I need the front bumper of a round robot vacuum, 3.4 kg at 0.28 m/s. It moves 4 mm back and 3 mm to each side. Datum: robot's centre on the floor, y rearward, z up.

Behind it is a wall of radius 161.5 about y 4, with an opening at each switch, y −87 to −56, z 28 to 48. A shelf of radius 166 has its top at z 76, and a trim disc of radius 158 on it rises to z 79. From below, a strip closes the bumper at z 21.2, with ten 2.2 mm screws on radius 170.3 about y 1.5, at 10.4, 28, 47, 66.5 and 85° either side of the front. It must push two switch levers, their tips at x ±141, y −79, z 42.3 to 45.5. It carries a curved sensor board (radii 165.3 to 173.9 about y 1.5, 1.2 thick, underside z 50.5, out to x ±108) and a window, 270 × 14, centred at z 59. Stay inside radius 180. 30,000 a year.

A hit at full speed brings ½ × 3.4 × 0.28² = 0.13 J, again and again, so I choose PC-ABS for toughness, injection moulded with a 3 mm skin. The outside has a radius of 177.5 about y 1.5, and a 4 mm rounded top edge.

The top flange lies 0.5 mm above the shelf and reaches in to radius 164.7. Pushed back 4 mm, it still stops 1.2 mm short of the trim. Ten bosses, 5 mm across, take the strip's screws, each tied to the skin by a 2 mm rib. Two fingers, 2 mm thick, reach in to the switch levers.

The window lies flush in a rebate 1.5 mm deep, with a 2 mm ledge behind its edge to glue it on. Three pairs of clips, 8 mm wide, hold the sensor board from above and below; they are open toward the rear, so glue keeps it from sliding out. The window opening, the ends and the inside above the bosses lie across the mould's pull, so they need slides.

CAD program (CadQuery, mm):

```python
"""Bumper."""

import math
import cadquery as cq

SKIN = 3
WALL = 2.5
DRAFT = 0.5
SMALL_PILOT = 1.75
ROOF = 76
DECK = 79
EDGE_R = 4
SMALL_BOARD_T = 1.2
BUMPER_AT = (0, 1.5)
BUMPER_R = 177.5
BUMPER_Z = 21.2
BUMPER_END = 0.5
STRIP_R = (164.7, 175.7)
STRIP_SCREW_R, STRIP_SCREW_ANGLES, BOSS_TOP = 170.3, (10.4, 28, 47, 66.5, 85), 30  # angles from the front
WINDOW_HALF, WINDOW_Z, WINDOW_T = 135, (52, 66), 1.5
EYE_Z = 50.5
EYE_R = (165.3, 173.9)
EYE_CLIPS = (-96, 0, 96)
BUMP_SWITCH = (126, -69, 41)
FINGER_X = 137.5
FINGER_Y = -79.25


def lean(height, draft=DRAFT):
    return height * math.tan(math.radians(draft))


def bumper_drum(inset):
    """A drum with draft and a round top edge."""
    radius = BUMPER_R - inset
    r = radius - lean(DECK - EDGE_R - BUMPER_Z)
    mid = EDGE_R * math.sqrt(0.5)
    return (
        cq.Workplane("XZ", origin=(*BUMPER_AT, 0))
        .moveTo(0, BUMPER_Z)
        .lineTo(radius, BUMPER_Z)
        .lineTo(r, DECK - EDGE_R)
        .threePointArc((r - EDGE_R + mid, DECK - EDGE_R + mid), (r - EDGE_R, DECK))
        .lineTo(0, DECK)
        .close()
        .revolve(360, (0, 0, 0), (0, 1, 0))
    )


def window_block(by):
    return (
        cq.Workplane("XZ", origin=(0, -100, 0))
        .center(0, sum(WINDOW_Z) / 2)
        .rect(2 * (WINDOW_HALF + by), WINDOW_Z[1] - WINDOW_Z[0] + 2 * by)
        .extrude(90)
        .edges("|Y")
        .fillet(5 + by)
    )


def bumper_room():
    inner = BUMPER_R - SKIN
    return (
        cq.Workplane("XZ", origin=(*BUMPER_AT, 0))
        .polyline([
            (0, BUMPER_Z),
            (inner, BUMPER_Z),
            (inner - lean(53), DECK - 4),
            (inner - 1.4, DECK - 2.7),
            (STRIP_R[0], ROOF + 0.5),
            (STRIP_R[0], DECK + 1),
            (0, DECK + 1),
        ])
        .close()
        .revolve(360, (0, 0, 0), (0, 1, 0))
    )


def strip_boss():
    """The screw boss at the very front, with its rib to the wall and its cored hole."""
    y = BUMPER_AT[1] - STRIP_SCREW_R
    height = BOSS_TOP - BUMPER_Z
    depth = BOSS_TOP - 1.5 - BUMPER_Z
    boss = cq.Solid.makeCone(2.5 - lean(height), 2.5, height, cq.Vector(0, y, BUMPER_Z), cq.Vector(0, 0, 1))
    # true to size at half its depth
    pilot = cq.Solid.makeCone(
        (SMALL_PILOT + lean(depth)) / 2,
        (SMALL_PILOT - lean(depth)) / 2,
        depth,
        cq.Vector(0, y, BUMPER_Z),
        cq.Vector(0, 0, 1),
    )
    foot = 1 - lean(height)
    rib = (
        cq.Workplane("XZ", origin=(0, y, 0))
        .polyline([(-foot, BUMPER_Z), (foot, BUMPER_Z), (1, BOSS_TOP), (-1, BOSS_TOP)])
        .close()
        .extrude(BUMPER_R - 1.5 - STRIP_SCREW_R)
    )
    return rib.union(cq.Workplane(obj=boss)).cut(cq.Workplane(obj=pilot))


def switch_fingers():
    """They grow with the draft from FINGER_Y towards the front."""
    length = FINGER_Y + 115
    grow = 2 * lean(length)
    wall = cq.Workplane("XY", origin=(*BUMPER_AT, BOSS_TOP)).circle(BUMPER_R - WALL / 2).extrude(EYE_Z - BOSS_TOP)
    finger = (
        cq.Workplane("ZX", origin=(0, -115, 0))
        .center(BUMP_SWITCH[2] + 2.9, (FINGER_X + BUMPER_R) / 2)
        .rect(2 + grow, BUMPER_R - FINGER_X + grow)
        .extrude(length, taper=DRAFT)
        .intersect(wall)
    )
    return finger, finger.mirror("YZ")


def eye_clips(z):
    ring = (
        cq.Workplane("XY", origin=(*BUMPER_AT, z))
        .circle(BUMPER_R - WALL / 2)
        .circle(EYE_R[1] - 2.5)
        .extrude(1.4)
    )
    return (
        cq.Workplane("XY", origin=(0, 0, z))
        .pushPoints([(x, -150) for x in EYE_CLIPS])
        .rect(8, 120)
        .extrude(1.4)
        .intersect(ring)
    )


front = cq.Workplane("XY").box(400, 200 + BUMPER_END, 100, centered=(True, False, False)).translate((0, -200, 0))
bumper = bumper_drum(0).intersect(front)
bumper = bumper.cut(bumper_room())  # top flange

boss = strip_boss()
for side in (-1, 1):
    for angle in STRIP_SCREW_ANGLES:
        bumper = bumper.union(boss.rotate((*BUMPER_AT, 0), (*BUMPER_AT, 1), side * angle))

for finger in switch_fingers():  # switch fingers
    bumper = bumper.union(finger)

for z in (EYE_Z - 1.4, EYE_Z + SMALL_BOARD_T):
    bumper = bumper.union(eye_clips(z))

# The window's opening and rebate in the bumper
bumper = bumper.cut(window_block(0).cut(bumper_drum(WINDOW_T)))
bumper = bumper.cut(window_block(-2))

result = bumper
```
